Design the drive wheel for a small toy robot, two per toy, 400,000 a year. Measure outward from the tyre's inner face.

The soft tyre is 38 mm across and 7 wide. Unstretched, its bore is 30.9 mm, with a groove 2 wide and 0.65 deep at mid-width. It must stay on without glue. The gearbox shaft ends at 5.5 mm. From -0.6 to there it has two flats, 4.68 mm round and 3.78 over the flats at its end, growing by 0.12 toward the gearbox. Its end has a pilot for a 2 x 8 tapping screw with a head 3.8 across and 1.7 high. The body's wall stands at -1.0 near the shaft, so don't touch it. A stalled motor puts 36 mN m through the shaft, and the toy weighs 183 g. The outer face is what the buyer sees in the box.

Thirty-six millinewton-metres is little, but it reverses all day, so the torque goes through flats and the screw only holds the wheel on. The socket is 4.84 mm round and 3.92 over the flats at its floor, and widens with the shaft's own taper. It sits in a tube that starts at -0.5, half a millimetre off the body's wall. Above it a 1.2 mm floor takes the screw's head, sunk in the hub.

The rim is 31.6 mm across, so the tyre is stretched by 2.2 percent. A bead 0.6 mm high fills its groove and keeps it from walking off.

Injection moulded ABS gives the domed face and the socket in one shot. The dome is 2.2 mm thick, the rim 1.4, and the inside is hollow with rounded corners. Five sunk arms, each with a rib along its middle, decorate the face. They are 1.1 mm deep and leave 1.1 mm of wall. Parting line and gate both lie on the bead, where the tyre covers them.

CAD program (build123d, mm):

```python
"""Wheel."""

import math
from build123d import *

DRAFT, LEAST_DRAFT = 0.7, 0.55
INSIDE_R = 0.6  # of the corners under the dome, at the rim and at the socket's tube
CLEAR_D = 2.2
HEAD_WELL_D = 4.1
COLLAR_END = 22.3
TYRE_Y = 23.5
TYRE_W = 7
RIM_R, DOME_H, HUB_D, HUB_H = 15.8, 10.2, 5.7, 10.5
RIM_T, DOME_T, BEAD, SOCKET_D, SOCKET_END, HUB_FLOOR = 1.4, 2.2, (0.6, 2), 7.8, 5.5, 1.2
SPOKES = 5
SPOKE_DEPTH = 1.1
SPOKE_ROOT_R, SPOKE_END_R, SPOKE_HALF, SPOKE_RIB = 5.3, 15, 1.8, (0.75, 0.5)
SHAFT_D, SHAFT_FLATS = 4.8, 3.8


def slope(angle):
    return math.tan(math.radians(angle))


def polar(r, angle):
    return r * math.cos(math.radians(angle)), r * math.sin(math.radians(angle))


def outline(plane, points, radius=0.0):
    with BuildSketch(plane) as shape:
        turn = sum(a[0] * b[1] - a[1] * b[0] for a, b in zip(points, [*points[1:], points[0]]))
        Polygon(*(points if turn > 0 else points[::-1]), align=None)
        if radius:
            fillet(shape.vertices(), radius)
    return shape.sketch


def drafted(sketch, reach, angle=DRAFT, behind=0.0):
    """The sketch drawn out along the vector reach, narrowing by angle (widening if negative), and carried on behind its plane."""
    way, solids = Vector(reach).normalized(), []
    for face in sketch.faces():
        solid = Solid.extrude(face.moved(Location(way * -behind)), Vector(reach) + way * behind)
        sides = [f for f in solid.faces() if abs(f.normal_at().dot(way)) < 0.5]
        solids.append(solid.draft(sides, Plane(face.center(), z_dir=way), angle) if angle else solid)
    return solids


def rod(start, end, d, angle=0.0):
    """A round post or hole, d across at its start and narrowing by angle."""
    line = Vector(end) - Vector(start)
    plane = Plane(start, z_dir=line)
    return Solid.make_cone(d / 2, d / 2 - line.length * slope(angle), line.length, plane) if angle else Solid.make_cylinder(d / 2, line.length, plane)


def turned(points, axis=Axis.Z):
    """A solid of revolution from its section: (r, z) about z, or (r, y) about y."""
    with BuildPart() as body:
        revolve(outline(Plane.XZ if axis == Axis.Z else Plane.XY, points), axis)
    return body.part


def dome(drop=0.0):
    """All that lies under the wheel's domed face, or under one that is lower by drop."""
    radius = (RIM_R ** 2 + (DOME_H - TYRE_W) ** 2) / 2 / (DOME_H - TYRE_W)
    with BuildPart() as body:
        with BuildSketch(Plane.XZ):
            with BuildLine():
                arc = CenterArc((0, DOME_H - drop - radius), radius, 60, 30)
                Polyline(arc @ 1, (0, -5), ((arc @ 0).X, -5), arc @ 0)
            make_face()
        revolve(axis=Axis.Z)
    return body.part


def flatted(d, flats, z):
    """A round shaft's section with two flats."""
    with BuildSketch(Plane.XY.offset(z)) as shape:
        Circle(d / 2)
        Rectangle(flats, d + 1, mode=Mode.INTERSECT)
    return shape.sketch


SOCKET_START = COLLAR_END + 0.7 - TYRE_Y

high, wide = BEAD
with BuildPart() as star:
    with BuildSketch():
        for k in range(SPOKES):
            with Locations(Rot(0, 0, 90 + k * 360 / SPOKES)):
                root, (rib_in, rib_out) = polar(SPOKE_ROOT_R, 180 / SPOKES), SPOKE_RIB
                half = [root, (SPOKE_END_R, SPOKE_HALF), (SPOKE_END_R, rib_out), (4.6, rib_in)]
                with BuildSketch(mode=Mode.PRIVATE) as spoke:
                    Polygon((0, 0), *((x, -y) for x, y in half), *reversed(half), align=None)
                    fillet([v for v in spoke.vertices() if v.X > SPOKE_END_R - 0.1 or abs(v.Y) < 1 < v.X], 0.55)
                add(spoke.sketch)
    extrude(amount=HUB_H + 1)
    add(dome(SPOKE_DEPTH), mode=Mode.SUBTRACT)
with BuildPart() as hollow:
    add(rod((0, 0, -1), (0, 0, DOME_H), 2 * (RIM_R - RIM_T), 1))
    add(dome(DOME_T), mode=Mode.INTERSECT)
    fillet([edge for edge in hollow.edges() if edge.is_closed and edge.center().Z > 0], INSIDE_R)
with BuildPart() as wheel:
    bead = [(RIM_R, (TYRE_W - wide) / 2 - 0.3), (RIM_R + high, (TYRE_W - wide) / 2), (RIM_R + high, (TYRE_W + wide) / 2), (RIM_R, (TYRE_W + wide) / 2 + 0.3)]
    add(turned([(0, 0), (RIM_R - 0.3, 0), (RIM_R, 0.3), *bead, (RIM_R - 0.08, DOME_H + 1), (0, DOME_H + 1)]))
    add(dome(), mode=Mode.INTERSECT)
    add(hollow.part, mode=Mode.SUBTRACT)
    add(star.part, mode=Mode.SUBTRACT)
    add(turned([(0, SOCKET_END), (HUB_D / 2 + 0.1, SOCKET_END), (HUB_D / 2, HUB_H - 0.3), (HUB_D / 2 - 0.3, HUB_H), (0, HUB_H)]))
    # Socket for the flats of the output shaft
    add(rod((0, 0, SOCKET_START), (0, 0, DOME_H - DOME_T + 0.1), SOCKET_D - 0.2, -DRAFT))
    fillet(wheel.edges(Select.LAST).filter_by(GeomType.CIRCLE).sort_by(Axis.Z)[-1], INSIDE_R)
    add(drafted(flatted(SHAFT_D + 0.04, SHAFT_FLATS + 0.12, SOCKET_END), (0, 0, -8), -LEAST_DRAFT), mode=Mode.SUBTRACT)
    add([rod((0, 0, SOCKET_END + HUB_FLOOR), (0, 0, HUB_H + 1), HEAD_WELL_D - 0.1, -DRAFT), rod((0, 0, 0), (0, 0, HUB_H), CLEAR_D)], mode=Mode.SUBTRACT)

result = wheel.part
```
